Job: hold the glass window of an underwater drone's camera on its seal, and let a dealer replace the glass.

All sizes are from the camera body's front face, on its axis. The glass is 44 mm across and 5 mm thick, and lies on that face over an O-ring that stands 0.35 mm proud until it is squeezed. Behind the face, the anodised aluminium body has an M46 x 1 external thread, 7 mm long. Its 50 mm shoulder is 9 mm back. The hull's opening round it all is 50.4 mm across.

Keep at least 36 mm of the glass clear for the wide lens. Down to 100 m the sea presses the glass inward, so this part only has to keep the seal squeezed at the surface. Salt, sand and sun all reach it. Quantity: 2,000 a year.

Water pressure seats the glass, so the ring needs little strength. It does need a thread that comes undone after months in salt. Acetal on anodised aluminium neither corrodes nor seizes, and its lip is softer than the glass. It is turned from bar, thread included.

The outside is 50 mm, level with the body, and passes the hull's opening with 0.2 mm all round. The threaded skirt reaches 8.4 mm behind the face. That leaves 0.6 mm to the shoulder, so the ring always tightens on the glass and never on the body.

A 44.6 mm pocket centres the front 3 mm of the glass. The lip is 2 mm thick with a 38 mm opening. It covers 3 mm of the glass all round and stays outside the 36 mm view, and its inner edge is chamfered by 0.8 mm to open the view further.

A ring that is smooth all round would give the dealer nothing to turn it by; in the hull, 0.2 mm beside it is too little for any grip. So its front rim has two opposite slots for a spanner, 3 mm wide and 1 mm deep, which leave 1 mm of the lip under them. One pass of a 3 mm cutter straight across the rim mills both.

The model, in build123d:

```python
"""Camera bezel. Z points ahead, out of the camera; z = 0 is the camera body's back face, and its front face is at z = 46."""

from build123d import *

CAMERA = dict(d=50, bore=36, glass=(44, 5), thread=46, length=46, back=9, ring=39, offset=0)
BEZEL_LIP = 2
SPANNER_SLOT = (3, 1)  # width, depth: two in the front rim, since the hull leaves no room to grip the outside
POD_THREAD = 7
BEZEL_SKIRT = POD_THREAD + 1.4  # stays 0.6 off the shoulder, so the bezel always seats on the glass


def half_section(points):
    """A half section (r, z) to revolve about Z; a third number chamfers that corner."""
    with BuildSketch(Plane.XZ) as sketch:
        Polygon(*chamfered(points), align=None)
    return sketch.sketch


def chamfered(points):
    corners = []
    for before, (r, z, *size), after in zip([points[-1], *points], points, [*points[1:], points[0]]):
        ways = [(Vector(*p[:2]) - Vector(r, z)).normalized() * size[0] for p in (before, after)] if size else [Vector()]
        corners += [(r + way.X, z + way.Y) for way in ways]
    return corners


def bezel_profile(size):
    outside, thread, length, (glass, thick) = size["d"] / 2, size["thread"] / 2, size["length"], size["glass"]
    start, seat = length - BEZEL_SKIRT, length + thick
    return [(thread, start), (outside, start, 0.3), (outside, seat + BEZEL_LIP, 1), (size["bore"] / 2 + 1, seat + BEZEL_LIP, 0.8), (size["bore"] / 2 + 1, seat), (glass / 2 + 0.3, seat), (glass / 2 + 0.3, length + 2), (thread, length + 2)]


points = bezel_profile(CAMERA)

with BuildPart() as piece:
    revolve(half_section(points), Axis.Z)
    with Locations((0, 0, CAMERA["length"] + CAMERA["glass"][1] + BEZEL_LIP)):  # one cut across the rim makes both slots
        Box(CAMERA["d"] + 2, SPANNER_SLOT[0], 2 * SPANNER_SLOT[1], mode=Mode.SUBTRACT)

result = piece.part
```
